Upper half of a pump that drives a pool robot by its jet. It collects the water from an impeller and leads it to the nozzle. The lower half will follow the same outline in plan.

Origin: the shaft's axis, 115.3 mm below the joint between the halves; X toward the nozzle, Y to the side of the duct.
- Impeller: 40 mm across, top 0.5 mm above the joint, clockwise from above, 3,000 rpm, about 63 l/min.
- The duct must end centred on Y 48 at X 113.4, cut square to a nozzle that points up by 18 degrees. The mouth of both halves together is about 28 mm wide and 32 mm high, measured upright.
- Long 2.9 mm screws pass through both halves at (-40.6, 6.4), (-3.2, -37.6) and (29.4, 16.4). Two short ones hold the duct at (84, 25.8) and (84, 70.2).
- The lower half has a locating lip, 1.2 mm high, that reaches 1.4 mm outside the waterway.
- There is 19 mm of room above the joint over the impeller.
- Wet with chlorinated water; 60,000 a year.

The water leaves the impeller all round and must gather in one duct, so the casing is a spiral. Its wall starts at a tongue 24.3 mm from the axis, 4.3 mm off the impeller, and opens clockwise to 35.5 mm where the duct begins.

Over the impeller the roof is 9.5 mm above the joint. With the 2.8 mm wall that makes 12.3 mm, inside the room allowed. Between X 45 and X 100 the roof climbs to 16 mm, half the mouth's height, so the flow widens gradually. The end is cut at 18 degrees to stand square to the nozzle.

ABS is enough for this low pressure. The walls of the spiral and the duct have 1 degree of draft from the joint, and the half leaves a plain two-plate mould.

A rebate, 1.4 mm deep, fits over the lower half's lip, which locates the halves and lengthens the leak path. Five ears, 2.5 mm thick with 3.3 mm holes, take the screws from above.

The model, in CadQuery:

```python
"""Upper pump casing. The shaft's axis is at X 0, Y 0, and the joint between the halves lies at Z 115.3, not at Z 0."""

from math import atan2, cos, degrees, radians, sin, sqrt, tan
import cadquery as cq

WALL = 2.6
NOZZLE_X, NOZZLE_Z, NOZZLE_TILT = 144, 118.6, 18
RING_SEAT = -8
THROAT = (28, 32)
PUMP_AT = (20, -48)
CASING_SPLIT, CASING_DEPTH, CASING_WALL = 115.3, 9.5, 2.8
VOLUTE_THROAT, VOLUTE_BACK, VOLUTE_TONGUE, DUCT_ANGLE = 35.5, 29, 24, 17
CASING_SCREWS = [(-40.6, 6.4), (-3.2, -37.6), (29.4, 16.4)]
EAR_D = 9
DUCT_SCREWS = [(84, 25.8), (84, 70.2)]
CLEAR_D = 3.3


def polar(radius, angle):
    return radius * cos(radians(angle)), radius * sin(radians(angle))


def volute_plan(z, out=0, crotch=0):
    """The water's way from the impeller to the nozzle, in plan, grown by out; crotch is the radius left behind the tongue."""
    y, half = -PUMP_AT[1], THROAT[0] / 2 + 0.3
    throat, back, tongue = polar(VOLUTE_THROAT, 90 + DUCT_ANGLE), polar(VOLUTE_BACK, 270 + DUCT_ANGLE), polar(VOLUTE_TONGUE + 0.3, 68)
    front = polar(sqrt(VOLUTE_BACK * VOLUTE_TONGUE), DUCT_ANGLE)
    lip, bend = (tongue[0] + 0.4, tongue[1] + 1.2), (70, y - half)

    plan = (
        cq.Workplane("XY", origin=(0, 0, z))
        .moveTo(*throat)
        .threePointArc(polar(sqrt(VOLUTE_THROAT * VOLUTE_BACK), 180 + DUCT_ANGLE), back)
    )
    if crotch:
        # an arc touching the volute and the duct, which growing by out reduces to the crotch radius
        r = out + crotch
        arc = cq.Edge.makeThreePointArc(cq.Vector(*back), cq.Vector(*front), cq.Vector(*tongue))
        center = arc.arcCenter()
        along = (cq.Vector(*bend) - cq.Vector(*lip)).normalized()
        below = cq.Vector(along.y, -along.x, 0)
        start = cq.Vector(*lip) + below * r - center
        reach = start.dot(along)
        hub = center + start + along * (sqrt(reach**2 - start.dot(start) + (arc.radius() + r) ** 2) - reach)
        to_volute, to_duct = (center - hub).normalized(), below * -1
        first = hub + to_volute * r
        middle = hub + (to_volute + to_duct).normalized() * r
        last = hub + to_duct * r
        plan = (
            plan
            .threePointArc(front, (first.x, first.y))
            .threePointArc((middle.x, middle.y), (last.x, last.y))
        )
    else:
        plan = plan.threePointArc(front, tongue).lineTo(*lip)
    plan = (
        plan
        .lineTo(*bend)
        .lineTo(130, y - half)
        .lineTo(130, y + half)
        .lineTo(throat[0] + (y + half - throat[1]) / tan(radians(DUCT_ANGLE)), y + half)
        .close()
    )
    return plan.offset2D(out, "arc") if out else plan


def casing_body(out, past=0, crotch=0):
    """The upper half of the volute and its duct, so far outside the water's way."""
    low, high = CASING_DEPTH + out, THROAT[1] / 2 + out
    profile = (
        cq.Workplane("XZ", origin=(0, 90, CASING_SPLIT))
        .polyline([(-60, -2), (140, -2), (140, high), (100, high), (45, low), (-60, low)])
        .close()
        .extrude(150)
    )
    return volute_plan(CASING_SPLIT - past, out, crotch).extrude(20 + past, taper=1).intersect(profile)


def beyond_duct():
    """The duct ends square to the nozzle, just behind it."""
    nozzle = cq.Plane(
        origin=(NOZZLE_X - PUMP_AT[0], -PUMP_AT[1], NOZZLE_Z),
        xDir=(0, 1, 0),
        normal=(cos(radians(NOZZLE_TILT)), 0, sin(radians(NOZZLE_TILT))),
    )
    start = RING_SEAT - WALL - 0.5
    return cq.Workplane(nozzle).workplane(offset=start).rect(80, 80).extrude(50 - start)


part = casing_body(CASING_WALL, crotch=1.3)

ears = [(at, degrees(atan2(-at[1], -at[0]))) for at in CASING_SCREWS] + list(zip(DUCT_SCREWS, (90, -90)))
for (x, y), angle in ears:
    ear = (
        cq.Workplane("XY", origin=(x, y, CASING_SPLIT))
        .transformed(rotate=(0, 0, angle))
        .center(3.5, 0)
        .slot2D(EAR_D + 7, EAR_D)
        .extrude(2.5)
    )
    part = part.union(ear)

screw_holes = (
    cq.Workplane("XY", origin=(0, 0, CASING_SPLIT))
    .pushPoints(CASING_SCREWS + DUCT_SCREWS)
    .circle(CLEAR_D / 2)
    .extrude(3)
)

result = (
    part
    .cut(volute_plan(CASING_SPLIT, 1.5).extrude(1.4))
    .cut(screw_holes)
    .cut(casing_body(0, 1.5))
    .cut(beyond_duct())
)
```
